A robot's forearm rolls about its own length on two bearings, and this part holds them. It turns with the forearm, round a fixed 25 mm journal.

Measure from the face toward the elbow. The bearings are angular-contact, 25 x 37 x 7 mm, back to back, with outer faces at 0 and 46 mm. A circlip on the journal follows the second one. At 51 mm sits the roll gearmotor: a 46 mm square flange with a 36.9 mm pilot, 3 mm high, and four holes for M5 screws at 18.5 mm each way. Those screws must pass through this part and the flange into threads in the next housing.

The fixed fork block, 41 x 28 mm, stands 2 mm ahead of the first face, and nothing may touch it as the forearm turns. Loads are 55 Nm of bending and 45 Nm of roll torque. Outdoor use. 120 a year.

The bending goes through two bearings, so their seats must line up. I mill the block from 6061, 46 mm square like the flange and 51 mm long, bored from both ends and painted outside.

Each seat is 36.98 mm, with a 34 mm bore between, which leaves 1.5 mm shoulders for the outer rings. The bearings' middles are 39 mm apart, so 55 Nm loads each with about 55 / 0.039 = 1.4 kN. The second seat is 12 mm deep: 7 mm for the bearing, and 5 mm where the circlip turns and the motor's pilot centres itself in the same bore.

Four 5.5 mm holes run the full length in the corners, and 4.9 mm of metal remains between each and the seat. At the elbow's end the corners are notched 5 mm deep, the height of an M5 head, so the heads stay flush and clear the fork block.

The part in FreeCAD (millimetres):

```python
"""Roll block. Its angular-contact bearings stand back to back."""

import FreeCAD as App
import Part
from FreeCAD import Vector

CLEARANCE = {2.5: 2.9, 3: 3.4, 4: 4.5, 5: 5.5, 6: 6.6, 8: 9}


class Bearing:
    def __init__(self, bore, outside, width, ring):  # ring: across the inner ring
        self.bore = bore
        self.outside = outside
        self.width = width
        self.ring = ring
        self.seat = outside - 0.02  # N7


BEARINGS = {
    "7001": Bearing(12, 28, 8, 17.1), "7201": Bearing(12, 32, 10, 18.5), "7805": Bearing(25, 37, 7, 28.8), "6901": Bearing(12, 24, 6, 15.8),
    "6902": Bearing(15, 28, 7, 19), "6804": Bearing(20, 32, 7, 23.8),
    "6805": Bearing(25, 37, 7, 28.8), "6806": Bearing(30, 42, 7, 33.8), "12008": Bearing(120, 136, 8, 127),
}
LEAD_IN = 0.5
ROLL_SIZE = 46
ROLL_L = 51
ROLL_SPAN = 46
ROLL_SCREW = 18.5
ROLL_SINK = 5
UP = Vector(0, 0, 1)
DOWN = Vector(0, 0, -1)


def square_of(x, y, z=0):
    return [Vector(sx * x, sy * y, z) for sx in (1, -1) for sy in (1, -1)]


def drill(part, places, way, d, depth):
    """Drills into the face that looks along way."""
    return part.cut([Part.makeCylinder(d / 2, depth, place, -way) for place in places])


def seat(part, place, way, d, depth):
    """A bore with a lead-in."""
    part = drill(part, [place], way, d, depth)
    return part.cut(Part.makeCone(d / 2 + LEAD_IN, d / 2, LEAD_IN, place, -way))


def bearing_block(size, race, length, span):
    """Holds two bearings whose outer faces are span apart."""
    block = Part.makeBox(size, size, length, Vector(-size / 2, -size / 2, 0))
    outlines = [e for e in block.Edges if e.BoundBox.ZLength < length / 2]
    block = block.makeChamfer(LEAD_IN, outlines)
    bottom, top = Vector(0, 0, 0), Vector(0, 0, length)
    block = drill(block, [top], UP, race.outside - 3, length)
    block = seat(block, bottom, DOWN, race.seat, race.width)
    return seat(block, top, UP, race.seat, length - span + race.width)


def notch(center, size, radius, depth):
    """A square pocket with rounded corners."""
    box = Part.makeBox(size, size, depth, center - Vector(size / 2, size / 2, 0))
    return box.makeFillet(radius, [e for e in box.Edges if e.BoundBox.ZLength > depth / 2])


plug = bearing_block(ROLL_SIZE, BEARINGS["7805"], ROLL_L, ROLL_SPAN)
plug = drill(plug, square_of(ROLL_SCREW, ROLL_SCREW, ROLL_L), UP, CLEARANCE[5], ROLL_L)
# notches for the screws' heads
plug = plug.cut([notch(corner, 18.5, 4.5, ROLL_SINK) for corner in square_of(ROLL_SIZE / 2, ROLL_SIZE / 2)])

result = plug
Part.show(result)
```
